Please draw the upper half of a tube clamp for the drone's frame. Four per machine fix the landing gear under the hub, and two carry the pump on a cross tube: 1,200 a year.

The tube is 18 mm outside. Measure from its axis. A flat plate lies on top of the clamp, its underside 12 mm above the axis. M4 screws come down through that plate, 14 mm to either side of the axis, and thread into the clamp's lower half, which is a separate part. The plate's holes are already fixed.

The worst load is a hard landing with a full tank: 206 N upward from the tube into the plate at each clamp. The tube must neither turn nor slide, and must not be dented. Mud and spray get everywhere here.

The load only presses the tube upward, so strength is easy: 206 N over 18 x 14 mm is 0.8 MPa. Grip matters more. The block stops 0.5 mm short of the tube's axis, so that the screws close on the tube and not on the other half.

It is 38 mm across the tube and 14 along it. The 4.5 mm screw holes then have 2.75 mm of metal on both sides, toward the bore and toward the end. Over the tube 3 mm remain. The top is flat at 12 mm, to seat fully against the plate.

Clearance holes let the screws pull the halves together. The block is milled from 6061-T6: the 18 mm half-bore is cut to the tube's size, so it bears along an arc and doesn't dent the thin wall. Upright corners are rounded to 3 mm, and anodising deals with the mud and spray.

The model, in FreeCAD:

```python
"""Saddle."""

import FreeCAD as App
import Part
from FreeCAD import Vector

CLEAR = {2.5: 2.9, 3: 3.4, 4: 4.5, 5: 5.5}
GEAR_D = 18
SADDLE = (38, 14, 12)
SADDLE_ROUND = 3
SADDLE_GAP = 0.5
SADDLE_SCREW = 14
hole = CLEAR[4]

height = SADDLE[2] - SADDLE_GAP
half = Part.makeBox(SADDLE[0], SADDLE[1], height,
                    Vector(-SADDLE[0] / 2, -SADDLE[1] / 2, SADDLE_GAP))
half = half.makeFillet(SADDLE_ROUND, [e for e in half.Edges if e.BoundBox.ZLength > height / 2])

screws = [Part.makeCylinder(hole / 2, SADDLE[2] + 1, Vector(x, 0, 0))
          for x in (SADDLE_SCREW, -SADDLE_SCREW)]
gear_len = SADDLE[1] + 2
gear = Part.makeCylinder(GEAR_D / 2, gear_len, Vector(0, 0, -gear_len / 2))
gear.rotate(Vector(0, 0, 0), Vector(1, 0, 0), 90)

for tool in screws + [gear]:
    half = half.cut(tool)

result = half.removeSplitter()
Part.show(result)
```
